The right side of a robot's head is closed by a removable cover, which also feels a stroking hand.

The origin is the centre of the head, with distances outward to the right. The head is a ball of 78 mm radius, drawn up to 81 mm at the crown. Front and rear shells end 55.5 mm out, on faces that lean 3° inward toward front and back. The inner frame's side plate has its outer face at 48 mm and is 2 mm thick. Through it one reaches an M3 thread 7.9 mm behind and 3.2 mm below the centre. A 4.1 mm hole lies 22 mm ahead and 6 mm above.

A touch module, 20 × 14 mm, must sit inside near 18 mm ahead and 18 mm below, with no air between it and the skin. A coloured arc is set into the outside: 30 mm radius about a point 12 mm behind and 1 mm below the centre, 9 mm wide tapering to 4. Seen from that point, its wide end lies 36° above straight ahead; it runs over the top and round the back to its narrow end, 17° ahead of straight below. Both ends are rounded. 1,000 a year.

The cover continues the ball, so it is a cap with a 2.5 mm wall, moulded in ABS to match the shells. Its edge leans like theirs and keeps a 0.3 mm gap, so it seats on the frame and not on its rim.

There is one thread, so one M3 screw holds it. A tube from the skin down to the side plate sinks the screw's head deep inside and carries the clamping force. One screw would let the ear turn. A 3.7 mm peg therefore enters the frame's second hole and reaches 1 mm past the plate.

The touch module is flat and the skin is curved. I thicken the inside to a flat land of the module's size, which leaves no air behind it.

The arc lies in a groove 1 mm deep with 0.2 mm of play round its edge. That still leaves 1.5 mm of wall, and the colour break stays crisp without painting.

CAD program (FreeCAD, mm):

```python
"""Right ear. From the head's centre x points forward, y to the left and z up: the ear is drawn on the left, at +y, and mirrored to the right, at -y."""

import math
import FreeCAD as App
import Part
from FreeCAD import Vector

WALL = 2.5
SHUT_OFF = 3
RIB_DRAFT = 0.5
HEAD_R = 78
HEAD_CROWN = [(76, 20), (69, 40), (55, 59), (32, 75), (0, 81)]  # radius, height
EAR_Y = 55.5
EAR_ARC = (-12, -1, 30, (36, 287), (9, 4))  # centre x and z, radius, angles and widths of its ends
TUBE_D, TUBE_BORE, TUBE_FLOOR = 9.6, 6.2, 2.5
CLEAR = {2.9: 3.2, 3: 3.4, 4: 4.5, 5: 5.5}
TOUCH_PAD, LAND_SLOPE = (20, 14, 2.5), 50
TOUCH_EAR = (18, 66, -18)
FLAT_ANGLE = 202
HEAD_HUB_CIRCLE = 17
HEAD_HALF = 48
EAR_PEG = (22, 6, 4)
EAR_PEG_TIP = HEAD_HALF - 3

X, Y, Z = Vector(1, 0, 0), Vector(0, 1, 0), Vector(0, 0, 1)


def tan(angle):
    return math.tan(math.radians(angle))


def polar(radius, angle):
    return radius * math.cos(math.radians(angle)), radius * math.sin(math.radians(angle))


def rod(point, way, d, length, draft=0.0):
    """A cylinder from the point along way; with a draft it grows toward its far end."""
    if draft:
        return Part.makeCone(d / 2, d / 2 + length * tan(draft), length, point, way)
    return Part.makeCylinder(d / 2, length, point, way)


def rounded_rectangle(length, width, radius, z):
    """A wire around the origin, at height z."""
    arcs = []
    for k, (sx, sy) in enumerate(((1, 1), (-1, 1), (-1, -1), (1, -1))):
        centre = Vector(sx * (length / 2 - radius), sy * (width / 2 - radius), z)
        arcs.append(Part.makeCircle(radius, centre, Z, 90 * k, 90 * k + 90))
    edges = []
    for arc, following in zip(arcs, arcs[1:] + arcs[:1]):
        edges += [arc, Part.makeLine(arc.Vertexes[-1].Point, following.Vertexes[0].Point)]
    return Part.Wire(edges)


def land_plane():
    """The flat to which a touch module is bonded: parallel to the wall ahead of the point, and so far inside that its corners clear the wall."""
    radius = HEAD_R - WALL
    x, _, z = TOUCH_EAR
    normal = Vector(x, math.sqrt(radius**2 - x**2 - z**2), z).normalize()
    length, width = TOUCH_PAD[:2]
    distance = math.sqrt(radius**2 - (length / 2) ** 2 - (width / 2) ** 2) - 0.3
    return App.Placement(normal * distance, App.Rotation(X, Vector(), normal, "ZXY"))


def land(plane):
    """It leaves no air between a touch module and the skin."""
    length, width = TOUCH_PAD[:2]
    height = 4
    grow = height * tan(LAND_SLOPE)
    solid = Part.makeLoft([
        rounded_rectangle(length, width, 1, 0),
        rounded_rectangle(length + 2 * grow, width + 2 * grow, 1 + grow, height),
    ], True, True)
    return solid.transformed(plane.toMatrix())


def head_skin(inset=0.0):
    radius = HEAD_R - inset
    crown = []
    for r, h in HEAD_CROWN:
        scale = 1 - inset / math.hypot(r, h)
        crown.append(Vector(r * scale, 0, h * scale))
    u, v = polar(radius, -45)
    arc = Part.Arc(Vector(0, 0, -radius), Vector(u, 0, v), Vector(radius, 0, 0))
    spline = Part.BSplineCurve()
    spline.interpolate(Points=[Vector(radius, 0, 0)] + crown, InitialTangent=Z, FinalTangent=Vector(-1, 0, 0))
    profile = Part.Wire([arc.toShape(), spline.toShape()])
    return Part.Solid(profile.revolve(Vector(0, 0, 0), Z, 360))


def ear_cut(gap=0.0):
    """The middle of the head, between the ears' seams; these lean, as the mould's halves shut on them."""
    middle = EAR_Y + gap
    end = middle - 100 * tan(SHUT_OFF)
    corners = [(100, end), (0, middle), (-100, end), (-100, -end), (0, -middle), (100, -end)]
    outline = Part.makePolygon([Vector(x, y, -100) for x, y in corners + corners[:1]])
    return Part.Face(outline).extrude(Vector(0, 0, 200))


def ear_arc_cut(grow=0.0):
    x, z, radius, (first, last), (wide, narrow) = EAR_ARC
    middle = (first + last) / 2

    def point(r, angle):
        u, v = polar(r, angle)
        return Vector(x + u, 90, z + v)

    def side(way):
        return Part.Arc(
            point(radius + way * (wide / 2 + grow), first),
            point(radius + way * ((wide + narrow) / 4 + grow), middle),
            point(radius + way * (narrow / 2 + grow), last),
        ).toShape()

    def tip(angle, way, width):
        half = width / 2 + grow
        u, v = polar(half, angle + way * 90)
        return Part.Arc(point(radius + half, angle), point(radius, angle) + Vector(u, 0, v), point(radius - half, angle)).toShape()

    outline = Part.Wire([side(1), tip(last, 1, narrow), side(-1), tip(first, -1, wide)])
    return Part.Face(outline).extrude(Vector(0, -40, 0))


seat_x, seat_z = polar(HEAD_HUB_CIRCLE / 2, FLAT_ANGLE)
EAR_SEAT = Vector(seat_x, HEAD_HALF, seat_z)


def ear_shell():
    """Its screw lies sunk in its middle; a peg in the head bracket keeps it from turning."""
    length = HEAD_R - HEAD_HALF + 20
    tube = rod(EAR_SEAT, Y, TUBE_D, length, RIB_DRAFT)
    bore = rod(EAR_SEAT + Y * TUBE_FLOOR, Y, TUBE_BORE, length, RIB_DRAFT)
    hole = rod(EAR_SEAT - Y, Y, CLEAR[2.9], TUBE_FLOOR + 2)
    x, z, d = EAR_PEG
    peg = rod(Vector(x, EAR_PEG_TIP, z), Y, d - 0.3, 36, RIB_DRAFT)

    left = Part.makeBox(200, 100, 200, Vector(-100, 40, -100))
    ear = head_skin().common(left).cut(ear_cut(0.3)).cut(head_skin(WALL))
    # Bosses and ribs, cut off in the middle of the wall
    features = tube.multiFuse([peg, land(land_plane())]).common(head_skin(WALL - 0.7))
    ear = ear.fuse(features).removeSplitter()
    for hollow in (bore, hole, ear_arc_cut(0.2).cut(head_skin(1))):
        ear = ear.cut(hollow)
    return ear.removeSplitter()


part = ear_shell()

result = part.mirror(Vector(0, 0, 0), Y)
Part.show(result)
```
